- Job: close the encoder room at the back of a servo motor against dust and water jets (IP65), and open again for service.
- Datum: the joint face, z positive outward, and the motor's axis.
- Mating body: 53 mm square with corners on a 64.5 mm circle. Its bore is Ø48 and 4.3 mm deep, with a tapered mouth for an O-ring of 1 mm cord.
- Threads in that body: M2 at (23.3, 15.9) and its quarter turns, for M2 × 6 socket screws with heads Ø3.8 × 2 mm. Nothing may stand proud of the outer face.
- Encoder: Ø36, its end level with the joint face. It must not be touched.
- Earth: the motor runs on 230 V, and the cover is earthed through the joint face, which is bare metal on the body's side.
- Room behind the joint: 10 mm.
- No working load beyond handling; 1,500 a year.

A lid with a round sealing pilot is mostly lathe work, so it is turned from 6061-T6 bar, then milled square to match the body, and painted on the outside only. The joint face and the pilot are masked and stay bare: paint would insulate the cover from earth, and fill the pilot's 0.03 mm of play.

The pilot is 47.97 mm across and 4 mm long, which leaves 0.3 mm at the bottom of its bore, so the joint faces close first. Its groove is 0.8 mm deep for the 1 mm cord, a squeeze of a fifth.

The plate is 3.5 mm thick. A 43 mm pocket thins its middle to 2 mm and gives the encoder 1.5 mm of air. Between the pocket and the bottom of the O-ring groove 1.7 mm of wall remains.

Counterbores 2.3 mm deep sink the 2 mm heads and leave 1.2 mm of metal under them. The screws then reach 4.8 mm into the body.

The model, in CadQuery:

```python
"""Rear cover."""

import cadquery as cq

SQUARE = 53
COVER_AT = 114.5
REAR_AT = 118
CORNER_D = 64.5
LEAD_IN = 0.3
SCREW_XY = (23.3, 15.9)
SCREW_CLEAR = 2.4
SCREW_SINK_D = 4.2
SCREW_SINK = 2.3
PILOT_L, PILOT_PLAY = 4, 0.03
GLAND_W = 1.5
GLAND_DEPTH = 0.8
GLAND_FROM = 1.2
STATOR_D = 48
COVER_T = REAR_AT - COVER_AT
COVER_POCKET_D, COVER_WALL = 43, 2


def quarter_turns(x, y):
    return [(x, y), (-y, x), (-x, -y), (y, -x)]


SCREW_POINTS = quarter_turns(*SCREW_XY)


def pilot(d, root, way):
    """Corners of a centring pilot with its O-ring gland, from its root to its tip."""
    r, gland = (d - PILOT_PLAY) / 2, d / 2 - GLAND_DEPTH
    steps = [(r, 0), (r, GLAND_FROM), (gland, GLAND_FROM), (gland, GLAND_FROM + GLAND_W), (r, GLAND_FROM + GLAND_W),
             (r, PILOT_L - LEAD_IN), (r - LEAD_IN, PILOT_L)]
    return [(x, root + way * z) for x, z in steps]


def body(thickness):
    """Square with its corners cut to a circle."""
    corners = cq.Workplane("XY").circle(CORNER_D / 2).extrude(thickness)
    return cq.Workplane("XY").rect(SQUARE, SQUARE).extrude(thickness).intersect(corners)


# Pilot, pocket and screw holes
cover_pilot = (
    cq.Workplane("XZ")
    .polyline([(0, 0), *pilot(STATOR_D, 0, -1), (0, -PILOT_L)])
    .close()
    .revolve(360, (0, 0), (0, 1))
)

cover = (
    body(COVER_T)
    .union(cover_pilot)
    .faces("<Z")
    .workplane(origin=(0, 0, -PILOT_L))
    .hole(COVER_POCKET_D, PILOT_L + COVER_T - COVER_WALL)
    .faces(">Z")
    .workplane(origin=(0, 0, COVER_T))
    .pushPoints(SCREW_POINTS)
    .cboreHole(SCREW_CLEAR, SCREW_SINK_D, SCREW_SINK)
)

result = cover
```
